A wiper motor drives its output shaft through a single-start steel worm, and this is the wheel between them, turning once for 56 turns of the worm. The worm has a 12 mm pitch diameter, module 1, a 20° pressure angle and a 4.8° lead angle; its thread is 1.08 mm thick at the pitch line, and its axis passes 34.1 mm from the shaft's. Heights count from the worm's axis. The shaft offers a knurled seat, 11.94 mm across, from −6.4 to +8 mm; a bearing boss ends at −6.5 mm, and the surrounding case leaves 30.3 mm of radius at +6 mm, narrowing to 29.7 mm at −6 mm, and a floor at −8 mm. A brass switch track, 0.5 mm thick, with three 2.2 mm holes at 11.5 mm radius, must lie flush in the upper face at +6 mm. It is a 37 mm disc with an 18.4 mm bore and a 45° sector whose corners reach 25 mm from the centre; one hole lies opposite the sector. Stall torque is 25 N·m. It runs in grease, quietly, and 200,000 are needed a year.

Quiet running on a steel worm, with grease, suits acetal. I mould it round the shaft's knurl, which carries the torque without a key, and then hob the 56 teeth so that they run true to the shaft.

At stall the teeth carry 25 / 0.0281 = 890 N. Plastic is the weaker partner, so its teeth take most of the pitch: 1.88 mm of 3.15, which leaves 0.2 mm of backlash beside the worm's thread. The root stress is still an estimated 63 MPa, close to acetal's strength, so stall has to be tested.

The toothed rim is 12 mm wide. A 3 mm web and eight ribs join it to an 18 mm hub, because a solid disc would sink and warp as it cools. The hub's foot stands 0.1 mm clear of the boss.

The upper face has a pocket 0.5 mm deep for the track, and three 2 mm pegs to be staked over it.

CAD program (CadQuery, mm):

```python
"""Worm wheel. The shaft's axis is z; the worm's axis, from which the brief counts heights, lies at z = 37 (worm_z)."""

import math
import cadquery as cq

journal_d = 11.94
module = 1
teeth = 56
pressure_angle = 20
tooth_gain = 0.3  # the plastic teeth are so much thicker than half a pitch, and the steel thread thinner
worm_pitch_d = 12
worm_z = 37
wheel_w = 12
wheel_ribs = 8
lead_angle = math.degrees(math.asin(module / worm_pitch_d))
lead = math.pi * module / math.cos(math.radians(lead_angle))
wheel_r = teeth * lead / math.tau
wheel_top, wheel_web, wheel_rim_r, hub_d, hub_z = worm_z + wheel_w / 2, 3, 24.5, 18, (30.6, 45)
track_t, track_r, sector_r, sector_angle, track_peg_r, peg_d, peg_play = 0.5, 18.5, 25, 45, 11.5, 2, 0.2


def turned(*corners):
    """A solid about z from corners (r, z)."""
    return cq.Workplane("XZ").polyline(corners).close().revolve(360, (0, 0, 0), (0, 1, 0))


def peg(grip):
    """A plastic peg through a strip, with its hot-staked head."""
    r = peg_d / 2
    return turned((0, 0), (r, 0), (r, grip), (1.7 * r, grip), (1.3 * r, grip + 0.8), (0, grip + 0.8))


def track_pocket():
    """The room for the track in the top of the wheel, with play all round."""
    half = math.radians(sector_angle / 2)
    x, y = sector_r * math.sin(half), -sector_r * math.cos(half)
    top = cq.Workplane("XY", origin=(0, 0, wheel_top))
    disc = top.circle(track_r + peg_play).extrude(-track_t)
    pocket = (
        top.polyline([(0, 0), (-x, y), (x, y)]).close()
        .offset2D(peg_play, "intersection")
        .extrude(-track_t)
        .union(disc)
    )
    # inner corners where the sector meets the disc, then the sector's tips
    pocket = pocket.edges("|Z").filter(lambda e: -track_r < e.Center().y < -1).fillet(0.5 - peg_play)
    pocket = pocket.edges("|Z").edges("<Y").fillet(0.5 + peg_play)
    return pocket.cut(top.circle(hub_d / 2).extrude(-track_t))


def wheel_blank():
    low, web, tip = wheel_top - wheel_w, wheel_top - wheel_web, wheel_r + module
    wheel = turned(
        (journal_d / 2, hub_z[0]), (hub_d / 2 - 0.2, hub_z[0]), (hub_d / 2, web), (wheel_rim_r, web), (wheel_rim_r + 0.2, low),
        (tip - 0.07, low), (tip, worm_z), (tip - 0.07, wheel_top),
        (hub_d / 2 - 0.1, wheel_top), (hub_d / 2 - 0.2, hub_z[1]), (journal_d / 2, hub_z[1]),
    )
    reach = wheel_rim_r - hub_d / 2 + 1.5
    ribs = (
        cq.Workplane("XY", origin=(0, 0, web))
        .polarArray(hub_d / 2 - 1 + reach / 2, 0, 360, wheel_ribs)
        .slot2D(reach + 2, 2)
        .extrude(-7, taper=1)
    )
    wheel = wheel.union(ribs).cut(track_pocket())
    track_peg = peg(track_t).translate((track_peg_r, 0, wheel_top - track_t))
    for angle in (90, 210, 330):
        wheel = wheel.union(track_peg.rotate((0, 0, 0), (0, 0, 1), angle))
    return wheel


pressure = math.atan(math.tan(math.radians(pressure_angle)) / math.cos(math.radians(lead_angle)))
twist = math.degrees(wheel_w * math.tan(math.radians(lead_angle)) / wheel_r)
flank = []
for r in (wheel_r - 1.25 * module, wheel_r, wheel_r + 1.1 * module):
    roll = math.acos(wheel_r * math.cos(pressure) / r)
    turn = (lead / 2 - tooth_gain) / (2 * wheel_r) + math.tan(roll) - roll - math.tan(pressure) + pressure
    flank.append((r * math.cos(turn), r * math.sin(turn)))
other = [(x, -y) for x, y in flank]
gap = (
    cq.Workplane("XY", origin=(0, 0, wheel_top - wheel_w))
    .moveTo(*flank[0])
    .threePointArc(flank[1], flank[2])
    .lineTo(*other[2])
    .threePointArc(other[1], other[0])
    .close()
    .twistExtrude(wheel_w, twist)
    .solids()
    .val()
)
gaps = cq.Compound.makeCompound(
    [gap.rotate(cq.Vector(0, 0, 0), cq.Vector(0, 0, 1), (180 + 360 * i) / teeth) for i in range(teeth)]
)

result = wheel_blank().cut(cq.Workplane(obj=gaps))
```
